- Closes the underside of a drone's hollow arm and holds its rotor drive up in place.
- Datum: rotor axis at the arm's top face; x outward, z up.
- Arm opening at z = -9.2: radius 10.6 round the rotor axis, with a channel 4.6 wide out to x = 13.6; inboard it narrows to 11.5 at x = -13.6, then a bar 9.2 wide to an elbow at x = -69. Hinge tube, 7.3 across, at (-74.5, 11.4).
- Screw bosses on y = 0: x = 11.6 (face z = -8.2), -40 and -62 (faces z = -7.0). Screws 1.4 mm, heads 2.7 x 1.15.
- Motor: 8.5 across, axis z = -6.1, x = -30.6 to -10.6; about 0.8 W of winding heat. A collar, 10.1 across, surrounds its outer end.
- Drive frame: rests at z = -8.2, radius 8.95 to 9.8.
- Gear: radius 8.6, back at z = -9.5, hub down to -11.4.
- Folded, another rotor lies below: inboard of x = -18 stay above z = -11.5.
- Load: the drive's weight, about 0.1 N, plus knocks. 100,000 a year.

Most of this cover is a 1.0 mm plate that drops into the arm's opening with 0.1 mm of play. It is moulded in ABS, which takes knocks and forms cup, cradle and ribs in one piece.

- The cup round the gear has 1.0 mm walls. It leaves about 0.26 mm beside the gear and 1.4 mm under its hub. The plate round the cup's mouth carries the drive frame.
- The motor hangs below the opening, so a cradle bulges down round it: 8.6 mm inside, 10.5 mm outside. Inboard of the collar it goes down to z = -11.35, just above the folded rotor's limit. Four slots, 3.6 x 1.4 mm, let air reach the can.
- The two inboard screws sit in 1.2 mm deep recesses, so their heads lie flush with the plate.
- Behind the motor, a U-shaped rib, 1.2 mm thick and 1.4 mm high, stiffens the long plate and laps into the arm.
- The inner end is a fork that clears the hinge tube by 0.2 mm.

The model, in CadQuery:

```python
"""Front left arm cover."""

from math import acos, atan2, cos, degrees, hypot, radians, sin, tan
import cadquery as cq

DRAFT = 1.0
PIN_DRAFT = 0.6
CLEAR_D = 1.6
HEAD_D = 3.2
TOWER_D = 5.2
ARM = dict(length=74.5, offset=11.4, elbow=69)
ARM_HALF = 5.6
ARM_H = 9.2
ARM_WALL = 1.0
POD_R, NECK_X, NECK_HALF = 11.6, -14.6, 6.5
CUP_R, CUP_DEPTH = 9.85, 13.8
VENT_X = -17
VENT_PITCH = 3.3
VENT_COUNT = 4
VENT_W = 1.4
EAR_HALF = 1.9
COVER_PLAY, COVER_BOSS_H, COVER_RIB = 0.1, 2.2, (1.2, 1.4)
END_SCREW_X, MID_SCREW_X, ELBOW_SCREW = 11.6, -40, 7  # the last from the elbow
EYE_TUBE_D = 7.3
COVER_END = 2.2  # the cover's fork ends this far short of the hinge, so it comes off with the arm in place
MOTOR_D = 8.5
MOTOR_L = 20
MOTOR_X = -10.6
MOTOR_Z = -6.1
SEAT_L = 2.2
PLAY = 0.1


def slope(angle):
    return tan(radians(angle))


def pin(x, y, z0, z1, d, draft=PIN_DRAFT):
    """An upright round of diameter d at z0, which narrows toward z1 by its draft."""
    h = abs(z1 - z0)
    return cq.Solid.makeCone(d / 2, d / 2 - h * slope(draft), h, cq.Vector(x, y, z0), cq.Vector(0, 0, z1 - z0))


def rod(x0, x1, d):
    """A round along the motor's axis from x0 to x1."""
    return cq.Workplane("YZ", origin=(x0, 0, MOTOR_Z)).circle(d / 2).extrude(x1 - x0)


def polar(r, angle, x=0, y=0):
    return x + r * cos(radians(angle)), y + r * sin(radians(angle))


top = -ARM_H + ARM_WALL
seat_end, motor_end = MOTOR_X - SEAT_L - PLAY, MOTOR_X - MOTOR_L - 0.2

# The plan of pod, neck, bar and dog-leg
inset = ARM_WALL + COVER_PLAY
r, half = POD_R - inset, ARM_HALF - inset
neck = (NECK_X + inset, NECK_HALF - inset * 0.75)
touch = degrees(atan2(neck[1], neck[0]) - acos(r / hypot(*neck)))
elbow, eye = (-ARM["elbow"], 0), (-ARM["length"], ARM["offset"])
way = degrees(atan2(eye[1], eye[0] - elbow[0]))
end = polar(-COVER_END, way, *eye)

cover = (
    cq.Workplane("XY", origin=(0, 0, -ARM_H))
    .moveTo(*polar(r, -touch))
    .threePointArc((r, 0), polar(r, touch))
    .lineTo(*neck)
    .lineTo(neck[0], half)
    .lineTo(elbow[0] + half / slope(way / 2), half)
    .lineTo(*polar(half, way - 90, *end))
    .lineTo(*polar(half, way + 90, *end))
    .lineTo(*polar(half, way + 90, *elbow))
    .threePointArc(polar(half, way / 2 + 180, *elbow), (elbow[0], -half))
    .lineTo(neck[0], -half)
    .lineTo(neck[0], -neck[1])
    .close()
    .extrude(ARM_WALL)
)
ear = cq.Workplane("XY", origin=(END_SCREW_X - 1.2, 0, -ARM_H)).slot2D(6, 2 * EAR_HALF).extrude(ARM_WALL)
cover = cover.union(ear)

# the fork at the eye
fork = cq.Workplane("XY", origin=(*eye, -ARM_H - 1)).circle(EYE_TUBE_D / 2 + 2 * COVER_PLAY).extrude(ARM_WALL + 2)
cover = cover.cut(fork)

# The cup under the pod
cover = cover.union(pin(0, 0, -ARM_H, -CUP_DEPTH, 2 * CUP_R, 1.5))
cover = cover.edges("<Z").fillet(0.8)

# The belly that cradles the motor and the carrier's ring
below = cq.Workplane("XY", origin=(-40, 0, -15)).box(40, 16, 15 - ARM_H, centered=(False, True, False))
for x0, d in ((motor_end - ARM_WALL, MOTOR_D), (seat_end - ARM_WALL, MOTOR_D + 1.8)):
    cover = cover.union(rod(x0, -7, d + 2 * ARM_WALL).intersect(below))

# The rooms for the motor, the carrier's ring and the crown gear
cover = (
    cover.cut(rod(motor_end, -6, MOTOR_D + 0.1))
    .cut(rod(seat_end, -6, MOTOR_D + 1.8))
    .cut(pin(0, 0, top + 0.1, -CUP_DEPTH + ARM_WALL, 2 * (CUP_R - ARM_WALL) + 0.1, 1.5))
)

# Ribs behind the motor and along both edges, which lap into the shell
edge, (rib, rise) = ARM_HALF - ARM_WALL - COVER_PLAY - 0.05, COVER_RIB
rib_end = 5 - ARM["elbow"]
rib_points = [
    (motor_end - rib, rib - edge),
    (rib_end, rib - edge),
    (rib_end, -edge),
    (motor_end, -edge),
    (motor_end, edge),
    (rib_end, edge),
    (rib_end, edge - rib),
    (motor_end - rib, edge - rib),
]
rib_plan = cq.Sketch().polygon([*rib_points, rib_points[0]]).vertices().fillet(0.5)
ribs = cq.Workplane("XY", origin=(0, 0, top - 0.1)).placeSketch(rib_plan).extrude(rise + 0.1, taper=DRAFT)
cover = cover.union(ribs)

# Vents under the motor
vents = (
    cq.Workplane("XY", origin=(VENT_X - 1, 0, -CUP_DEPTH))
    .pushPoints([(-k * VENT_PITCH, 0) for k in range(VENT_COUNT)])
    .slot2D(3.6, VENT_W, 90)
    .extrude(CUP_DEPTH + MOTOR_Z)
)
cover = cover.cut(vents)

# Towers with sunk heads for the middle and elbow screws, and a clearance hole for each screw
elbow_screw_x = ELBOW_SCREW - ARM["elbow"]
seat = -ARM_H + COVER_BOSS_H - ARM_WALL  # the level under a sunk head
for x in (MID_SCREW_X, elbow_screw_x):
    cover = cover.union(pin(x, 0, top - 0.1, seat + ARM_WALL, TOWER_D - 0.2))
    cover = cover.cut(pin(x, 0, seat, -ARM_H - 1, HEAD_D - 0.2, -PIN_DRAFT))
screw_holes = (
    cq.Workplane("XY", origin=(0, 0, -ARM_H - 0.5))
    .pushPoints([(END_SCREW_X, 0), (MID_SCREW_X, 0), (elbow_screw_x, 0)])
    .circle(CLEAR_D / 2)
    .extrude(COVER_BOSS_H + 1)
)
cover = cover.cut(screw_holes)

result = cover
```
